Left side of an RF match network's case, removed for service. Datum: x centreline, y front face, z mounting plate's underside, in mm.
- Case 420 long, 470 high; outer face x −90.
- Inner sheets end at x −88, with M4 threads: y 11, z 40/90/300/336/409/448; y 409, z 40/90/245/300/336/394/450; z 336, y 60/110/160/210/260/310/360; z 436, y 40/157/312; z 459, y 32/384; y 294, z 36/86; y 355, z 29/49.
- Plate top z 8: M4 clearance at x −79, y 60/160/260/360. End panels' flanges cover y 0–20 and 400–420.
- Cover top z 468: M3 threads at x −79, y 25 to 406, every 63.5.
- Handle bases, z 170–228: M5 screws at z 200, y 56/88/120 and 300/332/364. One handle may bear 200 N toward the plate, 66.5 outside the panel.
- An interlock plunger presses outward at y 345, z 357.
- 400 a year.

One handle on this sheet may have to bear 200 N. This acts 66.5 mm out and tips the base about its lower edge, 30 mm below the screws: 200 × 66.5 / 30 = 443 N, or 148 N on each of three M5 screws with the hand in the middle. Their clinch nuts are pressed in from the inside, so the pull seats them in the sheet. How far the sheet bends is still to be tested.

The panel is 2 mm 5052-H32 aluminium, turret punched and bent. A 20 mm flange at the top lies over the cover, with countersinks 1.65 mm deep for its M3 screws. Another at the bottom carries M4 clinch nuts for the screws that come up through the plate. It runs from y 25 to 395, 5 mm clear of the end panels' flanges.

The 29 holes for the inner sheets are 4.5 mm, which gives each M4 screw 0.25 mm all round. The sheet is left whole where the interlock plunger bears.

The model, in build123d:

```python
"""Left panel."""

import math
from build123d import *

X, Y, Z = Vector(1, 0, 0), Vector(0, 1, 0), Vector(0, 0, 1)
DOWN = (Align.CENTER, Align.CENTER, Align.MAX)
SIDES = LEFT, RIGHT = -1, 1  # the low-frequency (LF) branch lies left, the high-frequency (HF) one right
CLEAR = {3: 3.4, 4: 4.5, 5: 5.5, 6: 6.6}
CLINCH = {3: (4.2, 6.3, 1.5), 4: (5.4, 7.9, 2), 5: (6.4, 8.7, 2)}  # hole, body, height
SINK = {3: (3.4, 6.7), 4: (4.5, 9)}  # hole, countersink
WIDTH, LENGTH, HEIGHT = 180, 420, 470
T = 2  # all sheet is bent to an inner radius of its thickness
RELIEF = 2.5 * T
LIP, EDGE = 20, 11  # a flange and its screw line, from the outer corner
HALF, INNER = WIDTH / 2, WIDTH / 2 - T
COVER_Z = HEIGHT - 2 * T
DECK_Z = 325
SHELF_Z = 425
BAFFLE_Y = 179
SHIELD_Y = 305
BRACKET_Y = 344
SIDE_VENT, SIDE_VENT_AT = (3.6, 21, 5.5, 8, 4.75), (198, 265)
PLATE_T = 8
HANDLE_Y, PIVOT_Z = (88, LENGTH - 88), 194
HANDLE_HOLES = [(x, 6) for x in (-32, 0, 32)]


def seats(way, points):
    """Places on a face that looks along way."""
    return [Plane(p, x_dir=Y if way.X else X, z_dir=way).location for p in points]


def around(places, points, lift=0):
    return [at * Pos(x, y, lift) for at in places for x, y in points]


def raised(places, lift):
    return around(places, [(0, 0)], lift)


def on_sides(points, sides=SIDES):
    return [at for s in sides for at in seats(X * s, [(s * HALF, y, z) for y, z in points])]


HANDLES = [Plane((s * HALF, y, PIVOT_Z), Y * s, X * s).location for s in SIDES for y in HANDLE_Y]
SIDE_FRONT = on_sides([(EDGE, z) for z in (40, 90, 300, DECK_Z + EDGE)])
SIDE_CONTROL = on_sides([(EDGE, z) for z in (409, 448)])
SIDE_REAR = on_sides([(LENGTH - EDGE, z) for z in (40, 90, 245, 300, DECK_Z + EDGE, 394, 450)])
SIDE_DECK = on_sides([(60 + 50 * k, DECK_Z + EDGE) for k in range(7)])
SIDE_SHELF = on_sides([(y, SHELF_Z + EDGE) for y in (40, 157, 312)] + [(y, COVER_Z - 7) for y in (32, 384)])
SIDE_BAFFLE = on_sides([(BAFFLE_Y - EDGE, z) for z in (250, 300)], [RIGHT])
SIDE_SHIELD = on_sides([(SHIELD_Y - EDGE, z) for z in (36, 86)])
SIDE_BRACKET = on_sides([(BRACKET_Y + EDGE, z) for z in (29, 49)])
SIDE_COVER = seats(Z, [(s * (HALF - EDGE), 25 + 63.5 * k, HEIGHT) for s in SIDES for k in range(7)])
HANDLE_SIDE = around(HANDLES, HANDLE_HOLES)
PLATE_SIDE = seats(-Z, [(s * (HALF - EDGE), 60 + 100 * k, 0) for s in SIDES for k in range(4)])


def vent(pattern, u, v, without=()):
    """The holes of a staggered field about u, v; its lines run along v."""
    d, count, pitch, lines, spacing = pattern
    points = [(u + (i - (lines - 1) / 2) * spacing, v + (j - (count - 1 - i % 2) / 2) * pitch)
              for i in range(lines) for j in range(count - i % 2)]
    return [Wire.make_circle(d / 2, Plane(p)) for p in points if all(math.dist(p, q) > 1.2 * pitch for q in without)]


def sheet(plane, u, v, holes=()):
    """A flat rectangle of sheet that rises from the plane."""
    rim = Wire.make_polygon([(u[0], v[0]), (u[1], v[0]), (u[1], v[1]), (u[0], v[1])])
    extrude(plane * Face(rim, holes), T, dir=plane.z_dir)


def flange(start, end, back, way, reach=LIP, t=T):
    """A square bend with its reliefs. Its outer corner runs from start to end; the sheet lies toward back, the flange toward way."""
    start, run = Vector(start), Vector(end) - Vector(start)
    along, relief = run.normalized(), RELIEF * t / T
    plane = Plane(start, x_dir=back, z_dir=back.cross(way))
    with BuildSketch(plane) as zone:
        Rectangle(relief, t, align=Align.MIN)
    with BuildSketch(plane) as section:
        Polygon((0, 0), (relief, 0), (relief, t), (t, t), (t, reach), (0, reach), align=None)
        fillet(section.vertices().sort_by_distance((t, t, 0))[0], t)
        fillet(section.vertices().sort_by_distance((0, 0, 0))[0], 2 * t)
    extrude(Pos(-along * relief) * zone.sketch, run.length + 2 * relief, dir=along, mode=Mode.SUBTRACT)
    extrude(section.sketch, run.length, dir=along)


def pierce(places, d):
    """Holes through the sheets under these seats."""
    with Locations(places):
        Cylinder(d / 2, 2 * T, align=DOWN, mode=Mode.SUBTRACT)


side = LEFT

x = side * HALF
with BuildPart() as panel:
    sheet(Plane.YZ.offset(min(x, side * INNER)), (0, LENGTH), (PLATE_T, HEIGHT), vent(SIDE_VENT, *SIDE_VENT_AT) if side == RIGHT else ())
    flange((x, RELIEF, HEIGHT), (x, LENGTH - RELIEF, HEIGHT), -Z, X * -side)
    flange((x, LIP + RELIEF, PLATE_T), (x, LENGTH - LIP - RELIEF, PLATE_T), Z, X * -side)
    pierce(SIDE_FRONT + SIDE_CONTROL + SIDE_REAR + SIDE_DECK + SIDE_SHELF + SIDE_BAFFLE + SIDE_SHIELD + SIDE_BRACKET, CLEAR[4])
    pierce(raised(PLATE_SIDE, -PLATE_T), CLINCH[4][0])
    pierce(HANDLE_SIDE, CLINCH[5][0])
    with Locations(SIDE_COVER):
        CounterSinkHole(SINK[3][0] / 2, SINK[3][1] / 2, T, 90)

result = panel.part
```
